- Joins a turning platform to the top of a hollow vertical spindle.
- Datum: the spindle's axis and top face. All angles from one mark.
- Spindle: 75.94 outside, bore 50, six M6 threads on a 63 circle from 0°.
- A slip ring collar, 122 across, ends 22 below the top face.
- Platform: its underside is 12 above the top face; six M8 screws on a 102 circle from 30° come down through it.
- A rotary union some 700 above the platform must run on the axis, so the platform must not shift.
- Load: about 40 kg, up to 100 off the axis.
- Hoses and leads slide through the middle: keep 46 free.
- 20 a year.

Running true is the main demand, so the hub is turned from C45 and centres on the spindle's outside. A skirt with a 76 bore reaches 21 down over the 75.94 spindle and stops 1 short of the slip ring.

The flange on top is 12 thick and 152 across. Six M6 screws go down through it into the spindle, their heads sunk 6.5 so that the platform lies flat. The tilting load is only 40 × 9.81 × 0.1 = 39 N m, about 0.4 kN on the worst screw.

The M8 threads for the platform lie over the skirt's 23 mm wall, where there is depth for 14 of thread.

Clearance holes alone would let the platform creep and carry the union off the axis. Two 6 mm dowel holes on a 136 circle prevent that. They are reamed with the platform in place, after it has been clocked true to the spindle's axis: 9 mm clearance holes on M8 screws let it sit (9 − 8) / 2 = 0.5 off, and the dowels would keep it there. The middle stays open at 48.

CAD program (build123d, mm):

```python
"""Platform hub. Z = 0 is the skirt's lower end; the spindle's top face lies at z = 21.

HUB_Z and PLATFORM_Z are heights above the machine's floor, of the skirt's lower end and of the platform's underside; only their difference, 33, counts here.
"""

import math
from build123d import *

def polar(r, angle):
    return (r * math.cos(math.radians(angle)), r * math.sin(math.radians(angle)))


def bolt_circle(d, count, start=0):
    return [polar(d / 2, start + 360 * k / count) for k in range(count)]


PITCH = {3: 0.5, 4: 0.7, 5: 0.8, 6: 1, 8: 1.25, 10: 1.5, 12: 1.75, 16: 2}
CLEARANCE = {3: 3.4, 4: 4.5, 5: 5.5, 6: 6.6, 8: 9, 10: 11, 12: 13.5, 16: 17.5}
COUNTERBORE = {3: 6, 4: 8, 5: 10, 6: 11, 8: 14, 10: 18, 12: 20}
LEAD_IN = 0.5
SPINDLE_TOP_SCREWS = bolt_circle(63, 6)
HUB_Z = 2124
PLATFORM_Z = 2157
HUB_PROFILE = [(38, 0), (61, 0), (61, 21), (76, 21), (76, 33), (24, 33), (24, 21), (38, 21)]
PLATFORM_SCREWS, PLATFORM_DOWELS, PLATFORM_DOWEL_D = bolt_circle(102, 6, 30), bolt_circle(136, 2), 6


def up(x=0, y=0, z=0):
    return Location((x, y, z))


def on(faces, points, z=0):
    """The places of a pattern on one face, or on each of several."""
    return [face * Pos(x, y, z) for face in (faces if isinstance(faces, list) else [faces]) for x, y in points]


HIGH = (Align.CENTER, Align.CENTER, Align.MAX)
CUT = Mode.SUBTRACT


def holes(places, d, depth):
    with Locations(places):
        Cylinder(d / 2, depth, align=HIGH, mode=CUT)


def clearance(places, m, depth):
    holes(places, CLEARANCE[m], depth)


def counterbored(places, m, depth, sink):
    clearance(places, m, depth)
    holes(places, COUNTERBORE[m], sink)


def tapped(places, m, depth):
    """Blind threads, drilled three pitches deeper."""
    holes(places, m, depth)
    holes(places, m - PITCH[m], depth + 3 * PITCH[m])


def chamfered(profile, size=LEAD_IN):
    """An anticlockwise half section with a lead-in on each square outside corner."""
    points = []
    for a, b, c in zip(profile[-1:] + profile, profile, profile[1:] + profile[:1]):
        before, after = (Vector(b) - Vector(a)).normalized(), (Vector(c) - Vector(b)).normalized()
        if size and b[0] > 0 and before.cross(after).Z > 0.99:
            points += [(b[0] - size * before.X, b[1] - size * before.Y), (b[0] + size * after.X, b[1] + size * after.Y)]
        else:
            points.append(b)
    return points


def turned(profile, lead_in=LEAD_IN):
    with BuildSketch(Plane.XZ) as section:
        Polygon(*chamfered(profile, lead_in), align=None)
    revolve(section.sketch.faces(), Axis.Z)


with BuildPart() as part:
    top = up(z=PLATFORM_Z - HUB_Z)
    turned(HUB_PROFILE)
    counterbored(on(top, SPINDLE_TOP_SCREWS), 6, 12, 6.5)
    tapped(on(top, PLATFORM_SCREWS), 8, 14)
    holes(on(top, PLATFORM_DOWELS), PLATFORM_DOWEL_D, PLATFORM_Z - HUB_Z)

result = part.part
```
